A long, thin return spring between two slides would bow out sideways, so it needs a guide through its middle. Heights are from the lower slide's top face.

- The lower slide has a reamed 6 mm hole, 18 deep, with an M3 set screw 14 below the face.
- The upper slide carries a dry plain bush for a 6 mm shaft, 10 long, at 204 to 214 with the slides apart. It comes down 125 on each stroke.
- A bracket on the upper slide has an 8 mm hole in line, from 244 to 257 with the slides apart.
- Spring: 8.6 inside, 196 long when apart, 71 when together, at most 7 N.
- The bush must never leave the guide. No oiling; a stroke every 5 s over two shifts. 600 a year.

The dry bush decides the material. It wears quickly on a soft or rough shaft, so this is hardened and ground 6 mm shafting, bought in lengths. Shafting needs only cutting and a 0.5 mm chamfer at each end, which also leads it into hole and bush.

The length is 250 mm. With 18 in the hole, 232 stands out, 18 mm past the bush's top when the slides are apart. The end is then 12 mm below the bracket and passes through its 8 mm hole on the way down, with 1 mm all round.

The spring keeps 1.3 mm of room each side and cannot bow far. Its load is only 7 N along the axis, and none of it passes through the rod, so the set screw can grip the plain shaft without a flat.

The model, in build123d:

```python
"""Spring rod. z = 0 is its lower end, 18 below the lower slide's top face."""

import math
from build123d import *

LEAD = 0.3
SPRING_ROD_D = 6
SPRING_ROD_L = 250


def contour(steps, z):
    points = []
    for step in steps:
        points += [(step[0] / 2, z), (step[-2] / 2, z := z + step[-1])]
    return [p for k, p in enumerate(points) if k == 0 or math.dist(p, points[k - 1]) > 1e-6]


def section(outside, inside=(), z=0, edge=LEAD):
    """Half section of a turned piece, with its square outer corners chamfered."""
    outer = contour(outside, z)
    ring = outer + (contour(inside, z)[::-1] if inside else [(0, outer[-1][1]), (0, z)])
    ring = [Vector(*p) for k, p in enumerate(ring) if math.dist(p, ring[k - 1]) > 1e-6]
    points = []
    for before, here, after in zip(ring[-1:] + ring, ring, ring[1:] + ring[:1]):
        come, go = here - before, after - here
        cut = min(edge, 0.3 * come.length, 0.3 * go.length)
        square = here.X > 0 and cut > 0.14 and come.normalized().cross(go.normalized()).Z > 0.999
        points += [here - come.normalized() * cut, here + go.normalized() * cut] if square else [here]
    return Face(Wire.make_polygon([(p.X, 0, p.Y) for p in points]))


def turn(outside, inside=(), z=0, edge=LEAD):
    revolve(section(outside, inside, z, edge), Axis.Z)


with BuildPart() as rod:
    turn([(SPRING_ROD_D, SPRING_ROD_L)], edge=0.5)

result = rod.part
```
